Over the navigation lidar on a forklift's post sits a thin steel roof, 216 x 200 x 2 mm, and a part is wanted to hold it on two slim pillars. These are 10 mm thick with M5 threads in their tops, and stand 95 mm from the centre on opposite sides, on a line turned 30 degrees clockwise from the roof's long side, seen from above; the roof lies flat on this part and has four holes for M5 at x = ±55, y = ±54. The lidar's cap ends 24 mm below the pillars' tops, someone may press on the roof's middle with 200 N, and 200 are made a year, for use indoors.

The roof's four screws form a rectangle and the pillars stand on a slanting line, so the outline is simply both shapes joined: a plate of 134 x 132 mm with rounded corners, crossed by a bar 22 mm wide whose ends reach the pillars. Laser cutting makes that in one pass, and the roof hides all of it.

The roof itself is too thin for threads. S235, 5 mm thick, takes the four M5 screws directly. The pillars' screws are countersunk from above, so that the roof lies flat over them.

With 200 N on the middle, each pillar carries 100 N. The narrow bar leaves the plate 18 mm from the pillar and sees 1.8 N m there: 1,800 / (22 x 5² / 6) = 20 MPa. The flat plate also keeps nearly all of the 24 mm over the lidar free. It is powder-coated.

The model, in CadQuery:

```python
"""Roof carrier."""

import cadquery as cq

HEAD_SKEW = -30
PILLAR_R = 95
ROOF_CARRIER_T = 5
ROOF_HOLES = [(x, y) for x in (-55, 55) for y in (-54, 54)]
CLEAR = {3: 3.4, 4: 4.5, 5: 5.5, 6: 6.6, 8: 9, 10: 11, 12: 13.5}


def countersink(plate, d):
    """Seats for ISO 10642 heads."""
    return plate.cskHole(CLEAR[d], 2 * 1.12 * d, 90)


x, y = ROOF_HOLES[-1]
arms = cq.Workplane("XY").slot2D(2 * PILLAR_R + 22, 22, HEAD_SKEW).extrude(ROOF_CARRIER_T)
plate = (
    cq.Workplane("XY")
    .box(2 * x + 24, 2 * y + 24, ROOF_CARRIER_T, centered=(True, True, False))
    .edges("|Z")
    .fillet(12)
    .union(arms)
    .faces(">Z")
    .workplane(origin=(0, 0, ROOF_CARRIER_T))
    .pushPoints(ROOF_HOLES)
    .hole(5)
    .faces(">Z")
    .workplane(origin=(0, 0, ROOF_CARRIER_T))
    .polarArray(PILLAR_R, HEAD_SKEW, 360, 2)
)

result = countersink(plate, 5)
```
